One of two side walls of a rock hammer's welded case, 1610 mm high. Datum: tool axis (forward positive) and the case's top.

- Front wall: outer face at +200.5.
- Rear wall: outer face at -350 down to level 969, then slanting in to -195.5 from level 1090.
- Both walls end against this one's inner face.
- Wear plates join the feet of both sides: at the bottom their faces stand at -251 and +237.
- Behind the wall: a gas charging valve at -160, level 272; two 25 mm pins, to be driven out sideways, at ±107.6, level 1395.
- Prying rock loads the case fore and aft with 127 kN at level 1255 and 69 kN the opposite way at level 265. Two sides share it.
- Outdoors, struck by rock.
- 40 a year.

Prying bends the case in the plane of its sides, so these plates do the work. At the top the moment is 127 × 1.255 - 69 × 0.265 = 141 kN·m. Two plates 597 mm wide and 25 mm thick take it at 48 MPa, without counting the front and rear walls. The thickness also stands up to rock. S355 plate, cut to outline, needs no forming.

The outline follows the rear wall's step: 597 mm wide above, 419 mm below, with radii of 60 and 80 mm at the corners. It stands 35 mm past the rear wall above, 12 mm on the slant and 11.5 mm below, and 11.5 mm past the front wall, so that the welds can lie on a ledge all the way. With an edge flush on the slant and only 2.5 mm past in front, a fillet would have no room, and both walls' ends would need a bevel. The other side needs the same outline, which is asked of its designer. At the foot it spreads to 490 mm to carry the wear plates. These are 12 mm thick and lie flush with its edge within 2 mm, where a fillet has no room. Their designer is therefore asked for a 10 mm bevel on the outside of both ends.

Three holes serve the fitter: 70 mm over the gas valve, for the charging hose, and two of 40 mm through which the pins are driven out with the hammer in its case.

The model, in build123d:

```python
"""Near case side. x runs forward and y up: the tool axis is at x = 335, the case's top at y = -295. The inner face is at z = 0."""

from functools import cache
from math import asin, atan2, copysign, cos, degrees, dist, radians, sin, tan
from typing import NamedTuple
from build123d import *

def polar(length, angle, origin=(0, 0)):
    return (origin[0] + length * cos(radians(angle)), origin[1] + length * sin(radians(angle)))


def heading(a, b):
    return degrees(atan2(b[1] - a[1], b[0] - a[0]))


def trace(nodes, closed=False):
    """Each node of a path as (centre, radius, heading in, turn); radius and turn are negative to the right."""
    rim = [node[2] if len(node) == 4 else 0 for node in nodes]
    legs = [heading(nodes[i - 1], nodes[i]) - degrees(asin((rim[i] - rim[i - 1]) / dist(nodes[i - 1][:2], nodes[i][:2]))) for i in range(len(nodes))]
    ins, outs = (legs, legs[1:] + legs[:1]) if closed else (legs[1:2] + legs[1:], legs[1:] + legs[-1:])
    bends = []
    for node, way_in, way_out in zip(nodes, ins, outs):
        if len(node) == 4:
            bends.append((node[:2], node[2], way_in, (way_out - way_in) % 360))
        else:
            turn = (way_out - way_in + 180) % 360 - 180
            radius = copysign(node[2], turn) if len(node) == 3 else 0
            bends.append((polar(radius / cos(radians(turn / 2)), way_in + turn / 2 + 90, node), radius, way_in, turn))
    return bends


def path_edges(nodes, right=0.0, closed=False):
    """The lines and arcs of a path, moved to its right."""
    arcs = [[polar(radius + right, way + turn * share - 90, centre) for share in (0, 0.5, 1)] for centre, radius, way, turn in trace(nodes, closed)]
    edges = []
    for i, arc in enumerate(arcs):
        if (i or closed) and dist(arcs[i - 1][2], arc[0]) > 1e-6:
            edges.append(Edge.make_line(arcs[i - 1][2], arc[0]))
        if dist(arc[0], arc[2]) > 1e-6:
            edges.append(Edge.make_three_point_arc(*arc))
    return edges


def outline(*nodes):
    """A flat shape with its face up."""
    face = Face(Wire(path_edges(nodes, closed=True)))
    return face if face.normal_at().Z > 0 else -face


def half_section(*nodes):
    """The half section (r, z) of a round piece, ready to revolve about Z."""
    return Plane.XZ * outline(*nodes)


UP, DOWN = (0, 0, 1), (0, 0, -1)
DRILL_POINT = tan(radians(31))  # a 118 degree point's length per mm of radius
LEAD_IN = 1


class Bore(NamedTuple):
    at: tuple
    along: tuple
    d: float
    depth: float  # of the full diameter
    through: bool = False
    tap: float = 0
    pitch: float = 0
    tap_depth: float = 0
    reamed: bool = False
    sink: float = 0
    face: tuple = ()  # diameter and depth of a flat counterbore ahead of `at`


def drilled(at, along, d, depth, through=False, reamed=False):
    return Bore(at, along, d, depth, through, reamed=reamed)


def plate_holes(points, d, thickness):
    return [drilled((*p, thickness), DOWN, d, thickness, through=True) for p in points]


@cache
def cutter(hole):
    r, end = hole.d / 2, hole.depth
    side = [(hole.tap / 2, 0), (hole.tap / 2, hole.tap_depth)] if hole.tap else [(hole.sink / 2, 0), (r, hole.sink / 2 - r)] if hole.sink else [(r, 0)]
    if hole.tap and not hole.through:
        side.append((r, hole.tap_depth))
    if hole.reamed and hole.sink and hole.through:
        side += [(r, end - LEAD_IN), (r + LEAD_IN, end)]
    elif not (hole.tap and hole.through):
        side.append((r, end))
    top = [(0, -hole.face[1]), (hole.face[0] / 2, -hole.face[1]), (hole.face[0] / 2, 0)] if hole.face else [(0, 0)]
    return Solid.revolve(half_section(*top, *side, (0, end if hole.through else end + r * DRILL_POINT)), 360, Axis.Z)


def drill(holes):
    """Cuts the holes from the part that is being built."""
    for way in dict.fromkeys((hole.along, hole.d) for hole in holes):
        add([cutter(hole._replace(at=0, along=0)).moved(Plane(origin=hole.at, z_dir=hole.along).location) for hole in holes if (hole.along, hole.d) == way], mode=Mode.SUBTRACT)


TOOL_AXIS = 335
BRACKET_Y = -260
HAMMER_FLANGE_T = 35
CASE_TOP = BRACKET_Y - HAMMER_FLANGE_T
CASE_BOTTOM = -1905
CASE_T = 25
CLAW_Y = -1775
CASE_EDGE = [(-50, CASE_TOP), (-50, -1252, 80), (128, -1391, 60), (128, CLAW_Y, 60), (82, CASE_BOTTOM), (572, CASE_BOTTOM), (547, CLAW_Y - 34, 60), (547, CASE_TOP)]  # at least 11.5 past the front and rear walls, for their welds
GAS_Y = -567
RETAINER_Y = -1690
GAS_HOLE = 70
BUFFER_T = 25
FRONT_HEAD_L = 580
HEAD_Y = CASE_BOTTOM + BUFFER_T
BLOCK_Y = HEAD_Y + FRONT_HEAD_L
RETAINER = (80, 40, 190)
STOP_PIN = 25
STOP_PIN_X = (RETAINER[2] + STOP_PIN) / 2 + 0.1
VALVE_X = -150
DRAIN_PORT_Z = 390


def make_plate(shape, thickness, holes=()):
    with BuildPart() as plate:
        extrude(shape, thickness, dir=UP)
        if holes:
            drill(holes)
    return plate.part


GAS_X = -160
KEY_HOLES = {"Near": (TOOL_AXIS + GAS_X, GAS_Y), "Far": (TOOL_AXIS + VALVE_X, BLOCK_Y + DRAIN_PORT_Z)}  # Near: over the gas valve. Far: in the opposite wall, not cut here
side = "Near"

drift_holes = plate_holes([(TOOL_AXIS + s * STOP_PIN_X, RETAINER_Y) for s in (1, -1)], 40, CASE_T)

result = make_plate(outline(*CASE_EDGE), CASE_T, drift_holes + plate_holes([KEY_HOLES[side]], GAS_HOLE, CASE_T))
```
